Each motor has four carbon brushes, and each slides in one of these; 8,000 a year. Heights count from the motor's axis. The commutator's surface is at 32.5. The brush is 12.5 (along the shaft) x 8 x 25 and must follow 10 mm of wear, pushed by a coil spring 9.6 across. The guide carries the brush's current to the leads: 6 A lasting, 24 A for two seconds. The leads' lugs are held at height 44.5, on the side toward the drive end, by an M4 screw that reaches 3.5 mm into the guide and must not touch the brush. An insulating sleeve is moulded round the guide from 50 to 75.5. Above it a cap with an M18 x 1 thread screws on, from 76 to 83.5. A contact plate rests on the guide's end at 85.1. The guide goes in from outside through a 23 mm bore.

It is a conductor with a thread and a long straight hole, so free-cutting brass, turned from bar and then broached. The way is 12.6 x 8.1, giving the brush 0.1 of play. A 10.5 round runs through it as well, because the spring is wider than the brush is thick. The foot starts at 34.5, 2 mm above the commutator, and is 22.5 across to pass the bore. A flat on it, 10.4 from the guide's axis, seats the lugs and leaves 4.1 mm of thread before the way, so the screw's tip stops 0.6 short of it. The stem inside the sleeve is 16.6 across, which leaves 0.8 mm of brass at the corners of the way. The M18 x 1 thread is 6.1 mm long, with a plain nose beyond it to start the cap.

The part in FreeCAD (millimetres):

```python
"""Brush guide."""

import FreeCAD as App
import Part
from FreeCAD import Vector

CAP_TOP = 89
BRUSH, BRUSH_PLAY = (12.5, 8, 25), 0.1                   # IEC 60136
CAP_RIM = 72.4
CAP_FLOOR = 3.5
CAP_SKIRT = (20.6, 3.6)
GUIDE_D = 18
GUIDE_FOOT = 34.5
GUIDE_NOSE = 3
GUIDE_NECK_D = 16.6
GUIDE_BORE = 10.5
GUIDE_FOOT_D = 22.5
GUIDE_FLAT, GUIDE_TERMINAL_R = 10.4, 44.5                # seat and screw for the cable lugs
CONTACT = (9.6, 13, 0.4)
HOLDER_FOOT = 50
GUIDE_TOP = CAP_TOP - CAP_FLOOR - CONTACT[2]
TERMINAL = 4


def section(points):
    """Half the section of a turned shape, from (diameter, z) points."""
    corners = [Vector(d / 2, 0, z) for d, z in points]
    return Part.Face(Part.makePolygon(corners + corners[:1]))


GUIDE_L, GUIDE_FOOT_L = GUIDE_TOP - GUIDE_FOOT, HOLDER_FOOT - GUIDE_FOOT
GUIDE_THREAD = (CAP_RIM + CAP_SKIRT[1] - GUIDE_FOOT, GUIDE_L - GUIDE_NOSE)
GUIDE_END = [(GUIDE_NECK_D, GUIDE_L), (GUIDE_NECK_D, GUIDE_THREAD[1]), (GUIDE_D, GUIDE_THREAD[1] - (GUIDE_D - GUIDE_NECK_D) / 2), (GUIDE_D, GUIDE_THREAD[0])]


def guide_blank():
    """The outside of the brush guide, from its foot; not drawn is the stem's straight knurl, from 55 to 70 above the motor's axis, which keys it in the sleeve against the cap's torque."""
    half = section([(0, GUIDE_L), *GUIDE_END, (GUIDE_NECK_D, GUIDE_THREAD[0]), (GUIDE_NECK_D, GUIDE_FOOT_L), (GUIDE_FOOT_D, GUIDE_FOOT_L), (GUIDE_FOOT_D, 0), (0, 0)])
    blank = half.revolve(Vector(0, 0, 0), Vector(0, 0, 1), 360)
    flat = Part.makeBox(GUIDE_FOOT_D, GUIDE_FOOT_D, GUIDE_L, Vector(GUIDE_FLAT, -GUIDE_FOOT_D / 2, 0))
    return blank.cut(flat)


width, depth = BRUSH[0] + BRUSH_PLAY, BRUSH[1] + BRUSH_PLAY
channel = Part.makeBox(width, depth, GUIDE_L, Vector(-width / 2, -depth / 2, 0))
bore = Part.makeCylinder(GUIDE_BORE / 2, GUIDE_L)
terminal = Part.makeCylinder(TERMINAL / 2, GUIDE_FLAT, Vector(0, 0, GUIDE_TERMINAL_R - GUIDE_FOOT), Vector(1, 0, 0))

guide = guide_blank().cut(channel).cut(bore).cut(terminal)

result = guide.removeSplitter()
Part.show(result)
```
